- Insulating body of a shielded RJ45 plug; carries contacts, screen and cable. Wires must be visible.
- Datum, mm: y back from its front, z up from its underside.
- Jack: section 11.68 x 6.60 to y 13; stops at y 0.7, 1.2 high, beside a 6.1 wide nose (to y -1.64); finger-released latch, shoulders 6.1 wide at y 6.59, tail 3.25; catch edge z -1.55 to -1.76; 50 N pull.
- Eight contacts, pitch 1.02, at y 2.3, 0.38 thick: head 3.5 x 0.47, shank 1.5, teeth 1.9 and 2.1. Driven down 1.1 to top z 6.02, points z 2.1.
- Screen: 0.2 sheet from y 0.9, floor from y 3.9, rear top z 8.0; tabs at y 10.75-12.05 hook down at x ±4.3.
- Wires 0.90-1.05, jacket 6.5, 75 N pull. Crimp punches at y 11.5 and 17.
- -40 to 85 °C, V-0; 20 million yearly. Presses fill 1 mm walls, thinner only briefly.

The wires must be seen and the latch must flex, so I take clear V-0 polycarbonate and mould the latch in one with the body. A rear slide forms the cable cavity, which only narrows forwards.

Slots of 0.56 mm leave partitions of 0.46 mm, so these stand only about 1 mm above the ledge at z 5.55 that stops the contact heads. Throats of 0.36 x 1.6 mm below it pinch the blades and give their teeth ends to bite.

The latch leaf is 0.5 mm thick; at 1 mm the same swing would strain it twice as much. A 1.15 mm bead in its middle helps it fill.

For the cable, the rear punch folds a wedge on a short hinge until it snaps under a lip. The other punch sinks a bar, whose two thin webs yield, onto the wires. A pocket between comb and bar removes a thick block. Behind the front, the sides are set back 0.2 mm, so the screen lies flush.

The part in FreeCAD (millimetres):

```python
"""Housing."""

import FreeCAD as App
import Part
from FreeCAD import Vector
from math import hypot, radians, sqrt, tan

WIDTH, HEIGHT = 11.68, 6.6
CONTACTS, PITCH, SLOT_W = 8, 1.02, 0.56
KEY_W, TAIL_W = 6.1, 3.25  # nose and latch to its shoulders; tail
NOTCH_Y = 0.7  # stop faces: the body's front beside the nose, which stands at most 2.34 ahead of them
SHOULDER_Y, SHOULDER_Z = NOTCH_Y + 5.89, -2.7  # the latch's shoulders, behind the stop faces
SHEET = 0.2
BEND_R = 0.2
REAR_H = 8.0
SHELL_Y = 0.9
FLOOR_Y = 3.9
WALL_LOW, WALL_TOP = 1.5, 6.35
PLAY, TAB_PLAY = 0.2, 0.15  # of the shell's front edges and of its tabs
TAB_Y = (10.75, 12.05)
LENGTH, STEP_Y = 21.5, 13.4
DRAFT, POCKET_DRAFT = 0.5, 5
PARTING_Z = 1.3  # also the top of the notches that take the jack's stops, and of the nose's flanks
FRONT_R, EDGE_R = 0.5, 0.3
LEAD_IN = 0.3  # chamfer over which the shell goes on
NOSE_Y, NOSE_LOW = -1.5, -1.3
NOSE_R, FOOT_R = 1.0, 0.9  # its upright corners, and its lower edge all round
FLUTE_Y, FLUTE_Z = 0.4, 4.5  # the slots run on down the front face
LEDGE_Z = 5.55  # their floor stops the blades' heads; it lies high and the heads are low, so that the partitions fill
COMB_Y, RECESS_DEPTH = 5.6, 0.3  # the slots run out in a recess behind the blades
RECESS_Y = 1.3  # it begins between the blades, behind where the partitions guide the jack's wires
POCKET_W, POCKET_Y = 8.9, (7.2, 9.6)  # a full wall stays between pocket and groove
POCKET_Z = 4.3  # its floor
ROOT_Y, ROOT_R = 1.4, 0.25  # round end of the gap over the leaf
LEAF_T, BLEND_R, BEAD_BLEND = 0.5, 0.7, 0.3  # the leaf, and its blends at the ends and at the bead
BEAD_Y, BEAD_TOP, BEAD_D = 3.35, -0.4, 1.15  # a bead in its middle feeds the leaf, and passes over the jack's catch
STRUT_TOP = BEAD_TOP - BEAD_D + LEAF_T  # behind the bead the leaf lies low, in line with the catch's thrust
RAMP_Y, RAMP_L, SHOULDER_T = 5.0, 1.1, 1.45  # lead-in for the catch
TAIL_Y, TAIL_Z, TAIL_T = 15.2, -5.5, 1.1
GROOVE_W, GROOVE_Y = 8.8, (10.6, 12.4)  # long enough for a bar of a full wall
BAR_W, BAR_LAND, BAR_Z = 7.6, 0.6, 5.9
BAR_T, BAR_WEB = 1.1, 0.35  # the bar's ends are free; it hangs on a web in front and one behind
WEB_R = 0.15  # the slots over the webs have round floors, so that the webs stretch and don't tear
WINDOW_W, WINDOW_Y = 8.7, (14.9, 18.3)
WEDGE_W, CREST_Y, CREST_Z = 6.9, 17.1, 8.15
PAD_X, PAD_W, PAD_Y, PAD_Z = 2.05, 0.7, 16.4, 7.75
HINGE_T, HINGE_Y = 0.35, (15.6, 16.0)  # short, so that it folds and doesn't kink
HEEL_Y, CATCH_Y = 17.45, 17.7  # the wedge's back, and the lip that catches its crest
CHANNEL_Y, CHANNEL_LOW, GALLERY_TOP, CLAMP_TOP = 0.5, 2.0, 3.15, 6.3  # roofs under bar and wedge
RIDGE_W, RIDGE_Y = 0.56, (6.0, 10.4)  # sharp ridges part the wires, and run out to points behind
CAVITY = [  # y, width, floor, roof
    (CHANNEL_Y, 8.45, 2.02, 3.1),
    (12.9, 8.65, 1.97, GALLERY_TOP),
    (14.5, 8.8, 1.52, 6.25),  # the funnel stops the jacket
    (19.2, 8.9, 1.47, CLAMP_TOP),  # under the wedge and its lip
    (20.9, 9.0, 1.45, 6.6),  # mouth
    (LENGTH, 9.4, 1.25, 6.85),  # lead-in
]
BLADE_Y = 2.3
THROAT_W, THROAT_L = 0.36, 1.6  # it pinches the blade's faces, and the teeth bite its ends
SEAT_W, SEAT_TOP = WIDTH - 2 * SHEET, REAR_H - SHEET  # the housing under the shell
COLLAR_Y = SHELL_Y - PLAY
PIVOT_Y, PIVOT_Z = sum(HINGE_Y) / 2, CLAMP_TOP + HINGE_T / 2
CREST_R = hypot(CREST_Y - PIVOT_Y, CREST_Z - PIVOT_Z)  # 0.2 more than to the lip
CONTACT_X = [(i - (CONTACTS - 1) / 2) * PITCH for i in range(CONTACTS)]
LEAF_TOP = [(ROOT_Y, SHEET - 2 * ROOT_R), (BEAD_Y, BEAD_TOP), (BEAD_Y, STRUT_TOP), (SHOULDER_Y, SHOULDER_Z + SHOULDER_T)]
LEAN = tan(radians(DRAFT))
TINY = 1e-4


def corners(body, *points):
    """The edges across a body that lie nearest these points (y, z) of its side view."""
    return [min(body.Edges, key=lambda e: e.CenterOfMass.distanceToPoint(Vector(0, y, z))) for y, z in points]


def edges_where(body, test):
    """The edges of a body whose middles pass the test."""
    return [e for e in body.Edges if test(e.CenterOfMass)]


def block(width, y, z, length, height):
    """A box in the middle of the plug, from y to the rear and from z up."""
    return Part.makeBox(width, length, height, Vector(-width / 2, y, z))


def beside(width, points, bulge=None):
    """The piece of this width in the middle with this side view (y, z); a line closes it, or an arc through bulge."""
    path = [Vector(-width / 2, y, z) for y, z in points]
    edges = Part.makePolygon(path).Edges
    if bulge:
        edges.append(Part.Arc(path[-1], Vector(-width / 2, *bulge), path[0]).toShape())
    else:
        edges.append(Part.makeLine(path[-1], path[0]))
    return Part.Face(Part.Wire(edges)).extrude(Vector(width, 0, 0))


def sink(width, length, depth):
    """A drafted cutter that goes down from the top of the body."""
    inset = depth * LEAN
    x, y = width / 2, length / 2
    cutter = Part.makeWedge(-x, 0, -y, inset - y, inset - x, x, depth, y, y - inset, x - inset)
    return cutter.rotated(Vector(0, 0, 0), Vector(1, 0, 0), -90).translated(Vector(0, 0, HEIGHT))


def rounded(width, height, radius):
    """A rectangle about the origin with rounded corners."""
    x, y = width / 2 - radius, height / 2 - radius
    arcs = [
        Part.makeCircle(radius, Vector(u * x, v * y, 0), Vector(0, 0, 1), 90 * i, 90 * (i + 1))
        for i, (u, v) in enumerate([(1, 1), (-1, 1), (-1, -1), (1, -1)])
    ]
    edges = []
    for arc, following in zip(arcs, arcs[1:] + arcs[:1]):
        edges += [arc, Part.makeLine(arc.Vertexes[-1].Point, following.Vertexes[0].Point)]
    return Part.Wire(edges)


def drafted_body(width, low, top, length):
    """A length of the body: widest at the parting line, with rounded corners."""
    half, upper = width / 2, width / 2 - (top - PARTING_Z) * LEAN
    section = Part.makePolygon([
        Vector(x, 0, z)
        for x, z in [(-half, low), (half, low), (half, PARTING_Z), (upper, top), (-upper, top), (-half, PARTING_Z),
                     (-half, low)]
    ])
    body = Part.Face(section).extrude(Vector(0, length, 0))
    return body.makeFillet(
        EDGE_R, edges_where(body, lambda c: abs(c.y - length / 2) < TINY and abs(c.z - PARTING_Z) > TINY)
    )


def cable_room():
    """Mouth, funnel and wire channels, which only narrow to the front."""
    side = RIDGE_W / sqrt(2)
    ridge = (
        block(side, 0, -side / 2, RIDGE_Y[0], side)
        .fuse(Part.makeWedge(-side / 2, RIDGE_Y[0], -side / 2, 0, 0, side / 2, RIDGE_Y[1], side / 2, 0, 0))
        .rotated(Vector(0, 0, 0), Vector(0, 1, 0), 45)
    )
    sections = [
        rounded(width, top - low, EDGE_R)
        .rotated(Vector(0, 0, 0), Vector(1, 0, 0), 90)
        .translated(Vector(0, y, (low + top) / 2))
        for y, width, low, top in CAVITY
    ]
    room = Part.makeLoft(sections, True, True)
    for x in CONTACT_X[:-1]:
        for z in CAVITY[1][2:]:
            room = room.cut(ridge.translated(Vector(x + PITCH / 2, 0, z)))
    return room


def latch_room():
    """The room between latch and body, which only widens to the rear."""
    bead = beside(KEY_W, [(BEAD_Y, BEAD_TOP), (BEAD_Y, BEAD_TOP - BEAD_D)],
                  (BEAD_Y + BEAD_D / 2, BEAD_TOP - BEAD_D / 2))
    room = beside(
        KEY_W,
        [*LEAF_TOP, (TAIL_Y, TAIL_Z + TAIL_T), (LENGTH, TAIL_Z), (LENGTH, SHEET + (LENGTH - ROOT_Y) * LEAN),
         (ROOT_Y, SHEET)],
        (ROOT_Y - ROOT_R, SHEET - ROOT_R),
    ).cut(bead)
    return room.makeFillet(BEAD_BLEND, corners(room, (BEAD_Y + BEAD_D / 2, STRUT_TOP)))


def nose_and_latch():
    """Guide nose, leaf, bead, ramp, shoulders and tail, still filled up to the body."""
    root, middle, strut, end = [(y, z - LEAF_T) for y, z in LEAF_TOP]
    ramp_z = strut[1] + (end[1] - strut[1]) * (RAMP_Y - BEAD_Y) / (SHOULDER_Y - BEAD_Y)
    ramp = [(RAMP_Y, ramp_z), (RAMP_Y + RAMP_L, SHOULDER_Z)]
    heel, full_y = (ROOT_Y - LEAF_T, NOSE_LOW), BEAD_Y - BEAD_D / 2 - BEAD_BLEND  # the nose's rounding ends at the bead
    nose_top = PARTING_Z + EDGE_R
    latch = block(KEY_W, NOSE_Y, NOSE_LOW, full_y - NOSE_Y, nose_top - NOSE_LOW)
    latch = latch.makeFillet(NOSE_R, edges_where(latch, lambda c: c.y < NOSE_Y + TINY and abs(c.x) > TINY))
    for z, radius in ((NOSE_LOW, FOOT_R), (nose_top, EDGE_R)):
        latch = latch.makeFillet(radius, edges_where(latch, lambda c: abs(c.z - z) < TINY and c.y < full_y - TINY))
    latch = latch.fuse(block(KEY_W, full_y, TAIL_Z, SHOULDER_Y - full_y, PARTING_Z - TAIL_Z))
    latch = latch.fuse(block(TAIL_W, full_y, TAIL_Z, LENGTH, PARTING_Z - TAIL_Z)).removeSplitter()
    bead = beside(2 * KEY_W, [(BEAD_Y, BEAD_TOP), (BEAD_Y, BEAD_TOP - BEAD_D)],
                  (BEAD_Y - BEAD_D / 2, BEAD_TOP - BEAD_D / 2))
    side = beside(
        2 * KEY_W,
        [(NOSE_Y, HEIGHT), (NOSE_Y, NOSE_LOW), heel, root, middle, strut, *ramp, (SHOULDER_Y, SHOULDER_Z),
         (TAIL_Y, TAIL_Z), (TAIL_Y, HEIGHT)],
    ).fuse(bead).removeSplitter()
    side = side.makeFillet(BEAD_BLEND, corners(side, (BEAD_Y - BEAD_D / 2, middle[1])))
    side = side.makeFillet(BLEND_R, corners(side, heel, root, *ramp))
    side = side.makeFillet(EDGE_R, corners(side, (TAIL_Y, TAIL_Z)))
    return latch.common(side)


web_top, hinge_top = GALLERY_TOP + BAR_WEB, CLAMP_TOP + HINGE_T
groove_y, groove_l = sum(GROOVE_Y) / 2, GROOVE_Y[1] - GROOVE_Y[0]
seat_w = (SEAT_W - GROOVE_W) / 2

# Body: set back under the shell, full width at the front
housing = (
    drafted_body(SEAT_W, SHEET, SEAT_TOP, LENGTH)
    .fuse(drafted_body(WIDTH, 0, HEIGHT, COLLAR_Y))
    .fuse(block(WIDTH, 0, 0, FLOOR_Y - PLAY, WALL_LOW - PLAY))
    .removeSplitter()
)
front = ((HEIGHT - PARTING_Z) * LEAN, HEIGHT)
side = beside(
    2 * WIDTH,
    [(NOTCH_Y, 0), (FLOOR_Y, 0), (FLOOR_Y, SHEET), (LENGTH, SHEET), (LENGTH, SEAT_TOP), (STEP_Y, SEAT_TOP),
     (STEP_Y, HEIGHT), front, (0, PARTING_Z), (NOTCH_Y, PARTING_Z)],
)
side = side.makeFillet(FRONT_R, corners(side, front))
side = side.makeFillet(BEND_R, corners(side, (LENGTH, SHEET), (LENGTH, SEAT_TOP), (STEP_Y, SEAT_TOP)))
outside = block(WIDTH, 0, 0, 2 * LENGTH, REAR_H)
outside = outside.makeFillet(FRONT_R, edges_where(outside, lambda c: abs(c.z - REAR_H / 2) < TINY))
housing = housing.common(side).common(outside)
for x in (-SEAT_W / 2, SEAT_W / 2):
    diamond = Part.makePolygon([
        Vector(x + LEAD_IN, LENGTH, 0),
        Vector(x, LENGTH + LEAD_IN, 0),
        Vector(x - LEAD_IN, LENGTH, 0),
        Vector(x, LENGTH - LEAD_IN, 0),
        Vector(x + LEAD_IN, LENGTH, 0),
    ])
    housing = housing.cut(Part.Face(diamond).extrude(Vector(0, 0, REAR_H)))

# Nose and latch
housing = housing.fuse(nose_and_latch()).removeSplitter().cut(latch_room())

# Comb, with a throat under each slot
for end, depth in ((FLUTE_Y, HEIGHT - FLUTE_Z), (COMB_Y, HEIGHT - LEDGE_Z)):
    slot = sink(SLOT_W, 2 * end, depth)
    housing = housing.cut([slot.translated(Vector(x, 0, 0)) for x in CONTACT_X])
housing = housing.cut(
    block(2 * CONTACT_X[-1] + SLOT_W, RECESS_Y, HEIGHT - RECESS_DEPTH, COMB_Y - RECESS_Y, RECESS_DEPTH)
)
throat_low = CHANNEL_LOW + EDGE_R
throat = block(THROAT_W, BLADE_Y - THROAT_L / 2, throat_low, THROAT_L, LEDGE_Z - throat_low)
housing = housing.cut([throat.translated(Vector(x, 0, 0)) for x in CONTACT_X])

# Coring pocket
pocket_y, pocket_l = sum(POCKET_Y) / 2, POCKET_Y[1] - POCKET_Y[0]
inset = (HEIGHT - POCKET_Z) * tan(radians(POCKET_DRAFT))
pocket = Part.makeLoft([
    rounded(POCKET_W, pocket_l, EDGE_R).translated(Vector(0, pocket_y, HEIGHT)),
    rounded(POCKET_W - 2 * inset, pocket_l - 2 * inset, EDGE_R - inset).translated(Vector(0, pocket_y, POCKET_Z)),
], True, True)
housing = housing.cut(pocket)

# Cross groove: the conductor bar on its webs, and a seat for the shell's tab at each end
groove = sink(GROOVE_W, groove_l, HEIGHT - CHANNEL_LOW - EDGE_R).translated(Vector(0, groove_y, 0))
bar = block(BAR_W, groove_y - BAR_T / 2, CHANNEL_LOW, BAR_T, BAR_Z - CHANNEL_LOW)
bar = bar.makeChamfer(
    (BAR_T - BAR_LAND) / 2, corners(bar, (groove_y - BAR_T / 2, BAR_Z), (groove_y + BAR_T / 2, BAR_Z))
)
over_webs = groove.common(block(BAR_W, 0, web_top, LENGTH, HEIGHT)).cut(bar)
over_webs = over_webs.makeFillet(
    WEB_R, edges_where(over_webs, lambda c: abs(c.z - web_top) < TINY and abs(c.x) < TINY)
)
bar_ends = groove.cut(block(BAR_W, 0, 0, LENGTH, 2 * HEIGHT))
housing = housing.cut(bar_ends.fuse(over_webs).removeSplitter())
tab_y, tab_l = TAB_Y[0] - TAB_PLAY, TAB_Y[1] - TAB_Y[0] + 2 * TAB_PLAY
saddle = Part.makeBox(seat_w, tab_l, HEIGHT, Vector(GROOVE_W / 2, tab_y, WALL_TOP - SHEET - HEIGHT))
saddle = saddle.makeFillet(BEND_R, edges_where(saddle, lambda c: abs(c.y - tab_y - tab_l / 2) < TINY))
seat = Part.makeBox(
    seat_w + SHEET, tab_l, HEIGHT, Vector((GROOVE_W - SHEET) / 2, tab_y, WALL_TOP - SHEET - BEND_R)
).cut(saddle)
housing = housing.cut(seat).cut(seat.mirror(Vector(0, 0, 0), Vector(1, 0, 0)))

# Window, and the jacket wedge on its hinge, with two ejector pads; its back is round about the hinge
window = beside(
    WINDOW_W,
    [(WINDOW_Y[0], SEAT_TOP), (HINGE_Y[0], hinge_top), (HINGE_Y[0], GALLERY_TOP), (CATCH_Y, GALLERY_TOP),
     (CATCH_Y, hinge_top), (WINDOW_Y[1], SEAT_TOP)],
)
bulge, back = [
    (y, PIVOT_Z + sqrt(CREST_R ** 2 - (y - PIVOT_Y) ** 2)) for y in ((CREST_Y + HEEL_Y) / 2, HEEL_Y)
]
wedge = beside(
    WEDGE_W,
    [back, (HEEL_Y, GALLERY_TOP), (WINDOW_Y[0], GALLERY_TOP), (WINDOW_Y[0], SEAT_TOP), (HINGE_Y[0], hinge_top),
     (HINGE_Y[1], hinge_top), (CREST_Y, CREST_Z)],
    bulge,
)
wedge = wedge.makeFillet(BEND_R, corners(wedge, *[(y, hinge_top) for y in HINGE_Y]))
pad = block(PAD_W, PAD_Y, hinge_top, CREST_Y - PAD_Y, PAD_Z - hinge_top)
housing = housing.cut(window).fuse(wedge)
for x in (-PAD_X, PAD_X):
    housing = housing.fuse(pad.translated(Vector(x, 0, 0)))

housing = housing.cut(cable_room()).removeSplitter()

result = housing
Part.show(result)
```
